We need 1,000 fixed axles a year for the intermediate gear of a camera's pan drive. A brass pinion with a 5 mm bore, carrying a belt pulley of 15 mm radius, spins on it at up to 100 rpm.

Heights count from the top of a 2.5 mm aluminium deck, which has a 6 mm hole for the axle. The pinion runs from 3.8 to 26.1 mm and must not lift off. The belt pulls with 20 N at 7.1 mm, and the teeth push sideways with up to 34 N at 22.3 mm. At 28.5 mm a plate sweeps overhead. The axle has to be fixed from below with an M3 screw. It is greased once, at assembly.

The axle is a cantilever, so its root decides the size. The teeth give 34 x 18.5 = 630 N mm there and the belt about 70 more. On a 4.96 mm shank, drilled 2.5 mm at that point, this is some 63 MPa. Stainless 303 carries that easily, turns well, and does not rust under a brass bore.

The shank leaves 0.04 mm in the pinion's bore for grease. A 9 mm shoulder stands on the deck and lifts the pinion to its height. Below it, a 5.98 mm spigot centres the axle. It ends 0.2 mm short of the deck's underside, so the screw and its washer pull the shoulder down hard. The standard M3 washer, 7 x 0.5 mm, is too small for that: it bears on a rim only 0.5 mm wide round the 6 mm hole, and the 5.6 mm screw head would dish it into the gap. So the axle gets a large one, 9 x 0.8 mm, which bears on a rim 1.5 mm wide. Through it and the gap, an M3 x 5 screw reaches 4 mm into the thread.

A groove for a 3.2 mm DIN 6799 clip begins at 26.25 mm, which leaves the pinion about 0.2 mm of end play. The tip stops at 27.9 mm, clear of the sweeping plate. The spigot is turned and tapped in a second chucking.

CAD program (build123d, mm):

```python
"""Axle. Heights here count from the foot of the whole camera mount: the deck's top lies at z = 131.5."""

import math
from build123d import *

SEAM_Z = 134
SEAM_GAP = 1
BASE_TOP = SEAM_Z - SEAM_GAP / 2
DECK_T = 2.5
DECK_TOP = BASE_TOP - 2
DECK_Z = DECK_TOP - DECK_T
BIG_Z = 135.3
PINION_TOP = 157.6
AXLE_D = 5
PLATFORM_Z = 160
TOP = Plane.XY
FRONT = Plane.XZ
CUT = Mode.SUBTRACT
UP = (Align.CENTER, Align.CENTER, Align.MIN)


def tan(degrees):
    return math.tan(math.radians(degrees))


def outline(*corners):
    """A polygon through (u, v), or (u, v, radius) for a round corner."""
    points = [c[:2] for c in corners]
    if sum(a[0] * b[1] - a[1] * b[0] for a, b in zip(points, points[1:] + points[:1])) < 0:
        points.reverse()
    with BuildSketch() as s:
        Polygon(*points, align=None)
        for u, v, radius in (c for c in corners if len(c) > 2):
            fillet(s.vertices().sort_by_distance((u, v, 0))[0], radius)
    return s.sketch


def turned(*corners, mode=Mode.ADD):
    """Revolves an outline of (radius, z) about z."""
    return revolve(FRONT * outline(*corners), Axis.Z, mode=mode)


def posts(plane, spots, d, start, end, mode=Mode.ADD, draft=0):
    """Round bosses or holes, d across at their start."""
    way = plane.z_dir * math.copysign(1, end - start) * (-1 if plane is FRONT else 1)
    depth = abs(end - start)
    for u, v in spots:
        with Locations(Plane(plane.from_local_coords((u, v, -start if plane is FRONT else start)), z_dir=way)):
            if draft:
                Cone(d / 2, d / 2 - depth * tan(draft), depth, align=UP, mode=mode)
            else:
                Cylinder(d / 2, depth, align=UP, mode=mode)


def tapped(plane, spots, size, start, end):
    """Blind threads, with the drilled hole that runs on under them."""
    posts(plane, spots, size, start, end, CUT)
    posts(plane, spots, size - PITCH[size], end, end + math.copysign(3 * PITCH[size], end - start), CUT)


PITCH = {2: 0.4, 2.5: 0.45, 3: 0.5, 4: 0.7}
AXLE_SPIGOT_D = 6
AXLE_CLIP = (3.2, 7, 0.6)  # DIN 6799: groove, outside, thickness
AXLE_CLIP_Z, AXLE_TAP = PINION_TOP + 0.15, 5

r, spigot, groove, top = AXLE_D / 2 - 0.02, AXLE_SPIGOT_D / 2 - 0.01, AXLE_CLIP[0] / 2, PLATFORM_Z - 0.6
with BuildPart() as p:
    turned((0, DECK_Z + 0.2), (spigot - 0.3, DECK_Z + 0.2), (spigot, DECK_Z + 0.5), (spigot, DECK_TOP), (4.5, DECK_TOP), (4.5, BIG_Z - 0.05), (r, BIG_Z - 0.05), (r, AXLE_CLIP_Z), (groove, AXLE_CLIP_Z),
           (groove, AXLE_CLIP_Z + AXLE_CLIP[2] + 0.05), (r, AXLE_CLIP_Z + AXLE_CLIP[2] + 0.05), (r, top - 0.3), (r - 0.3, top), (0, top))
    tapped(TOP, [(0, 0)], 3, DECK_Z + 0.2, DECK_Z + 0.2 + AXLE_TAP)  # for an M3 x 5 screw on a large washer, 9 x 0.8

result = p.part
```
